One connecting link is to serve three places in a tobacco-filling machine: two in a hand-worked press and one in a motor drive. At three per machine that makes 150,000 a year.

**Interfaces**
- Pins of 4 mm, 27 mm apart, at both ends. Headed pins leave 1.9 mm for the link's thickness and side play.
- In the press, a 14 mm round clip lies in the link's own plane. With the press open, the clip's centre is 11.5 mm off the line between the pins, level with a point 3.4 mm from one of them. The link must not touch it. It may be fitted either way round.

**Load**
- The press puts up to 87 N along it, and a jam of the motor drive about 270 N.
- Pivots are greased.

The load is light and the two press links must be equally long, or the press bar skews. Blanking and piercing in one stroke gives every link the same 27 mm. Mild steel DC01, 1.5 mm thick and zinc plated, is enough.

The holes are 4.15 mm, for running play on the pins. The eyes are 9 mm wide, which leaves 2.4 mm beside each hole, 1.6 times the thickness. That is also the weakest section: 270 N over 2 × 2.4 × 1.5 mm² gives 38 MPa.

A straight link 9 mm wide would just touch the clip: 11.5 − 4.5 − 7 = 0. So it narrows to 7 mm between the eyes, which gives clearance where the clip passes. Both ends are the same, and so are both faces, so it can't be fitted wrongly.

CAD program (FreeCAD, mm):

```python
"""Link."""

import FreeCAD as App
import Part
from FreeCAD import Vector

LINK_L = 27
LINK_W = 9
LINK_WAIST = 7
LINK_T = 1.5
PIN_D = 4
EYE = [(3.5, LINK_WAIST / 2), (0.8, LINK_W / 2), (-LINK_W / 2, LINK_W / 2)]  # the narrower waist clears the clip with the press open
LINK_END = EYE + [(x, -y) for x, y in EYE[::-1]]
LINK = LINK_END + [(LINK_L - x, -y) for x, y in LINK_END]
LINK_HOLES = [(x, 0) for x in (0, LINK_L)]


def upright_edges(shape):
    return [e for e in shape.Edges if abs(e.CenterOfMass.z - LINK_T / 2) < 0.01]


def on_side(edge):
    return abs(edge.CenterOfMass.y) > LINK_W / 2 - 0.01


outline = Part.makePolygon([Vector(x, y, 0) for x, y in LINK + LINK[:1]])
link = Part.Face(outline).extrude(Vector(0, 0, LINK_T))
link = link.makeFillet(4, [e for e in upright_edges(link) if not on_side(e)])
link = link.makeFillet(4.4, [e for e in upright_edges(link) if on_side(e)])

holes = [Part.makeCylinder((PIN_D + 0.15) / 2, LINK_T, Vector(x, y, 0)) for x, y in LINK_HOLES]
result = link.cut(holes)
Part.show(result)
```
